- The downstream length of the evaporator that cools a centrifuge's steel bowl; refrigerant boils in it.
- Datum: bowl axis; z 0 is the bowl's inside floor; x right, y to the rear.
- Bowl: 432 mm outside diameter. This length cools the band from z 113 to 173.
- Inlet: butts against the lower length, an 8 mm tube, at (−220, 0, 113), heading to −y; a sleeve 5.8 mm across joins the bores.
- Outlet: ends at (−274, −32, 173), heading to −x, its last 10 mm in a socket for 8 mm tube.
- On the way out it passes a notch in a steel wall at radius 235 to 240 mm; the notch is 26 mm wide, centred on y −32 and open above z 155.
- Up to 28 bar, down to −20 °C; it is soldered to the bowl and later foamed in.
- Yearly need: 600.

Copper carries heat well, bends cold, and takes both the solder on the bowl and the brazing at the ends. I use 8 mm tube with a 1 mm wall: at 28 bar the hoop stress is 2.8 × 6 / (2 × 1) = 8.4 MPa, low even for soft copper. The 6 mm bore takes the joining sleeve.

The centre line runs at a radius of 220 mm, so the tube touches the bowl all along. Three turns fill the 60 mm band at a pitch of 20 mm, and no part of the wall between them is more than 10 mm from a tube's centre.

The last turn ends heading to −y, so the tail carries straight on and then turns outward in one bend of 20 mm radius, two and a half diameters, which the tube takes without flattening much. It is still turning as it passes the notch, and clears it by about 7 mm on the inside of the bend and 9 mm on the outside. The whole piece uses about 4.2 m of tube.

CAD program (build123d, mm):

```python
"""Upper evaporator, about the bowl's axis; the bowl's inside floor is at z 212 here."""

from math import cos, radians, sin
from build123d import *

CX = 89
BOWL_R = 215
BOWL_T = 1
COIL_D, COIL_PITCH, COIL_TURNS, COIL_Z, RISER, TAIL_X = 8, 20, 7, 245, 64, -185
COIL_JOINT = 4  # turns that one length of tube gives
COIL_R, TAIL_Z = BOWL_R + BOWL_T + COIL_D / 2, COIL_Z + COIL_PITCH * COIL_TURNS
PIPE_BEND = 2.5  # diameters
CUT = Mode.SUBTRACT


def polar(radius, angle):
    return radius * cos(radians(angle)), radius * sin(radians(angle))


COIL_IN = [(TAIL_X - CX, RISER, TAIL_Z), (-COIL_R, RISER, TAIL_Z), (-COIL_R, RISER, COIL_Z), (-COIL_R, 0, COIL_Z)]
COIL_OUT = [(-COIL_R, 0, TAIL_Z), (-COIL_R, -32, TAIL_Z), (TAIL_X - CX, -32, TAIL_Z)]
first = COIL_JOINT
last = COIL_TURNS

with BuildPart() as part:
    with BuildLine() as path:
        for start in range(360 * first, 360 * last, 60):
            ThreePointArc(*[(*polar(COIL_R, 180 + a), COIL_Z + COIL_PITCH * a / 360) for a in (start, start + 30, start + 60)])
        FilletPolyline(*(COIL_OUT if first else COIL_IN), radius=PIPE_BEND * COIL_D)
    with BuildSketch(Plane(path.wire() @ 0, z_dir=path.wire() % 0)):
        Circle(COIL_D / 2)
        Circle(COIL_D / 2 - 1, mode=CUT)
    sweep(path=path.wire(), clean=False)

result = part.part
```
